Left half of the housing round a drone's motor mount and speed controller; it keeps off rain and lets cooling air through.

Datum: the rotor's axis where it meets the arm's axis; x outward, y left, z up; millimetres.

- The right half meets it at y 0. Two 2.9 x 13 tapping screws enter from the left at (x, z) -25, -10 and 3, -12; heads 5.5.
- Mount: 30 round neck up to x -34, then a seat 30 wide, z 9.5 to 14, ending at x 20. From x -34 to -28 it reaches down to z 3.
- Motor: 56 foot on the seat; spinning bell above z 19.
- Controller: x -24 to 20, 24 wide, z -0.5 to 9.5. Its leads leave the left side between x -11.2 and -0.6, and bulge to y 25.
- Lamp lens: 20 x 8 upright oval at x 30 to 33.4, z -2, with a 1.2 flange at its back.
- A clamp ends at x -66.
- 400 a year, -20 to 55 °C.

A thin curved shell with ribs, needed 400 times a year, suits injection moulding. PC-ABS V0 is flame-retardant, which matters beside a power controller. The wall is 1.6 mm, and ribs and ends have draft so that the cover leaves the mould sideways.

The mount locates it. Two ledges reach under the edge of the seat, and a rib 0.4 mm off the end of the round neck stops the cover from sliding inboard, so the screws only need to hold the halves together. Their heads sit 5 mm from the joint, at the bottom of deep wells, which leaves 8 mm of a 13 mm screw for the other half.

A groove in the front frame takes the lens's flange. Closing the halves traps the lens without glue.

The top ends at z 18, just below the bell, with a 57 mm opening round the motor's foot. Slots 3 mm wide in the underside let air reach the controller.

The model, in build123d:

```python
"""Pod cover left."""

import functools
import math
from build123d import *

DRAFT = 0.75
MOUNT_D = 30
MOUNT_NECK = -34
MOUNT_END = 20
MOUNT_W = 30
SEAT_Z = 14
SEAT_T = 4.5
ESC_W = 24
POD_WALL, POD_TOP, POD_MOUTH = 1.6, 18, 57
POD = [  # x, half width, underside, top, height of the widest line, fullness above and below it
    (-65.5, 16.9, -16.9, 16.9, 0, 2, 2), (-53, 17.3, -17.5, 17.3, 0.5, 2.1, 2), (-42, 18.4, -18.2, 19, 4, 2.5, 2),
    (-30, 22.5, -19.6, 25, 9, 2.8, 1.9), (-18, 29.5, -21, 31, 14, 3, 1.7), (-6, 33.2, -22.6, 34, 16, 3, 1.65),
    (6, 33.2, -24.3, 34, 16, 3, 1.65), (16, 29.8, -25.8, 34, 16, 3, 1.8), (24, 23.8, -27.2, 34, 16, 3, 2.1),
    (29.5, 16.3, -27, 34, 16, 3, 2.5), (32, 10.8, -24, 34, 16, 3, 3), (33, 7.8, -20.5, 34, 16, 3, 3.4)]
POD_CORNER_R, POD_CORNER_SINK = POD_WALL / 2, 0.03  # inside, between top and flank; its edges end under their faces
POD_SCREWS, POD_BOSS = [(-25, -10), (3, -12)], 8  # x and z; diameter of the bosses
POD_KEEL = (-5, -20.5, 6, 8)  # boss across the underside: x, z, diameter and reach to each side
POD_SCREW_SEAT = 5
POD_SEAM = 0.02
LENS, LENS_Z, LENS_X = (20, 8), -2, (30, 33.4)
ON_FLOOR = (Align.CENTER, Align.CENTER, Align.MIN)
HANGING = (Align.CENTER, Align.CENTER, Align.MAX)


def level(z):
    return Plane.XY.offset(z)


def pod_section(x, half, low, high, widest, above, below):
    """Two half ovals that meet at the widest line; 2 is an ellipse, more is fuller."""
    turns, halves = [math.radians(a) for a in (22, 45, 68, 90, 112, 135, 158)], []
    for end, power in ((high, above), (low, below)):
        rise = end - widest
        reach = [(abs(math.cos(t)) ** power + math.sin(t) ** power) ** (-1 / power) for t in turns]
        points = [(x, half, widest), *((x, half * r * math.cos(t), widest + rise * r * math.sin(t)) for t, r in zip(turns, reach)), (x, -half, widest)]
        halves.append(Edge.make_spline(points, [(0, 0, 0.4 * rise), (0, 0, -0.4 * rise)], parameters=list(range(9)), scale=False))
    return Face(Wire(halves))


@functools.cache
def pod_body(wall=0.0):
    """The pod's skin, or with a wall the room inside it."""
    rows = POD if not wall else [(x + wall * (k == 0) - wall * max(x, 0) / POD[-1][0], half - wall, low + wall, high - wall, *rest) for k, (x, half, low, high, *rest) in enumerate(POD)]
    sections = [pod_section(*row) for row in rows]
    with BuildPart() as limits:  # the top and both ends have draft toward the flanks
        with BuildSketch(Plane.XZ):
            with Locations((rows[0][0] + 0.01, POD_TOP - wall)):
                Rectangle(rows[-1][0] - rows[0][0] - 0.02, 60, align=(Align.MIN, Align.MAX))
        extrude(amount=40, both=True, taper=DRAFT)
    with BuildPart() as pod:
        loft(sections)
        add(limits.part, mode=Mode.INTERSECT)
    return pod.part


def lens_shape(x, more=0.0):
    with BuildSketch(Plane.YZ.offset(x)) as oval:
        with Locations((0, LENS_Z)):
            SlotOverall(LENS[0] + 2 * more, LENS[1] + 2 * more, rotation=90)
    return oval.sketch


def pod_rib(x, z, width, height, start):
    """A rib of the left cover, from its free edge out to the wall."""
    with BuildPart() as rib:
        with BuildSketch(Plane.XZ.offset(-start)):
            with Locations((x, z)):
                Rectangle(width, height)
        extrude(amount=-26, taper=-DRAFT)
    return rib.part


def pod_corner():
    """The round between the left cover's top and its flank, from behind the motor to the lamp."""
    room = pod_body(POD_WALL)
    top = room.faces().sort_by_distance((0, MOUNT_W / 2, POD_TOP))[0]
    rim, up = Wire(edge for edge in top.edges() if edge.center().Y > LENS[1]), top.normal_at()
    flanks, sections = room.faces() - [top], []
    for at in sorted((rim @ (k / 30) for k in range(31)), key=lambda p: p.X)[1:-1]:
        out = flanks.sort_by_distance(at)[0].normal_at(at)
        centre, middle = at - (up + out) * (POD_CORNER_R - POD_CORNER_SINK) / (1 + up.dot(out)), (up + out).normalized()
        arc = Edge.make_three_point_arc(*(centre + way * POD_CORNER_R for way in (up, middle, out)))
        back = at + middle * POD_WALL / 4
        sections.append(Face(Wire([arc, Edge.make_line(arc @ 1, back), Edge.make_line(back, arc @ 0)])))
    with BuildPart() as corner:
        loft(sections)
    return corner.part


def pod_openings():
    """What the mould's core cuts from a cover: the ways for mount, motor, lens and air."""
    with BuildPart() as groove:  # for the lens's flange
        with BuildSketch(Plane.XZ):
            with Locations((LENS_X[0] + 0.6, LENS_Z)):
                Rectangle(1.6, 2 * LENS[0])
        extrude(amount=LENS[1], both=True, taper=1)
        extrude(lens_shape(LENS_X[0] - 1, 1.8), amount=3, mode=Mode.INTERSECT)
    with BuildPart() as openings:
        add(groove.part)
        with Locations(Location((MOUNT_NECK, 0, 0), (0, 90, 0))):
            Cylinder(MOUNT_D / 2, 40, align=HANGING)
        with Locations((MOUNT_NECK - 0.3, 0, SEAT_Z - SEAT_T - 0.15)):
            Box(MOUNT_END - MOUNT_NECK + 0.6, MOUNT_W + 0.4, SEAT_T + 0.3, align=(Align.MIN, Align.CENTER, Align.MIN))
        with Locations((0, 0, SEAT_Z - 0.2)):
            Cylinder(POD_MOUTH / 2, 7, align=ON_FLOOR)
        extrude(lens_shape(LENS_X[0] - 4, 0.15), amount=9)
        with BuildSketch(level(-12)):  # air slots under the controller
            with Locations(*((x, 0) for x in (-18, -12, 12, 18))):
                Ellipse(1.5, 6)
        extrude(amount=-18)
    return openings.part


@functools.cache
def pod_half():
    """A cover on the +y side, without its screw holes."""
    ribs = [pod_rib(MOUNT_NECK + 1, -17, 1.2, 14, 0),  # 0.4 mm off the end of the mount's neck, which stops it
            *(pod_rib(x, SEAT_Z - 3.6, 1.4, SEAT_T + 1.2, ESC_W / 2 + 0.4) for x in (-16, 3)),  # ledges under the edge of the seat
            pod_rib(LENS_X[0] + 1.2, LENS_Z, 5, LENS[0] + 6.4, 0)]  # frame of the lens
    openings, corner = pod_openings(), pod_corner()
    with BuildPart() as inside:
        with BuildSketch(Plane.XZ):
            with Locations(*POD_SCREWS):
                Circle(POD_BOSS / 2)
        extrude(amount=-26, taper=-2 * DRAFT)
        add(ribs)
        add(pod_body(POD_WALL / 2), mode=Mode.INTERSECT)
    with BuildPart() as half:
        add(pod_body())
        with Locations(Location((POD_KEEL[0], 0, POD_KEEL[1]), (-90, 0, 0))):
            Cone(POD_KEEL[2] / 2, POD_KEEL[2] / 2 - 0.5, POD_KEEL[3], align=ON_FLOOR)
        add(pod_body(POD_WALL), mode=Mode.SUBTRACT)
        add([inside.part, corner])
        add(openings, mode=Mode.SUBTRACT)
        with Locations((0, POD_SEAM)):
            Box(200, 80, 100, align=(Align.CENTER, Align.MAX, Align.CENTER), mode=Mode.SUBTRACT)
    return half.part


def pod_screw_seats():
    with BuildPart() as seats:
        with BuildSketch(Plane.XZ.offset(-POD_SCREW_SEAT)):
            with Locations(*POD_SCREWS):
                Circle(2.9)
        extrude(amount=-24, taper=-2 * DRAFT)
    return seats.part


def pod_pins(first, last, lengths):
    with BuildPart() as pins:
        for (x, z), length in zip(POD_SCREWS, lengths):
            with Locations(Location((x, 0, z), (-90, 0, 0))):
                Cone(first / 2, last / 2, length, align=ON_FLOOR)
    return pins.part


def pod_screw_holes():
    return pod_pins(3.35, 3.2, [POD_SCREW_SEAT] * 2)


holes = [pod_screw_seats(), pod_screw_holes()]
with BuildPart() as cover:
    add(pod_half())
    add(holes, mode=Mode.SUBTRACT)

result = cover.part
```
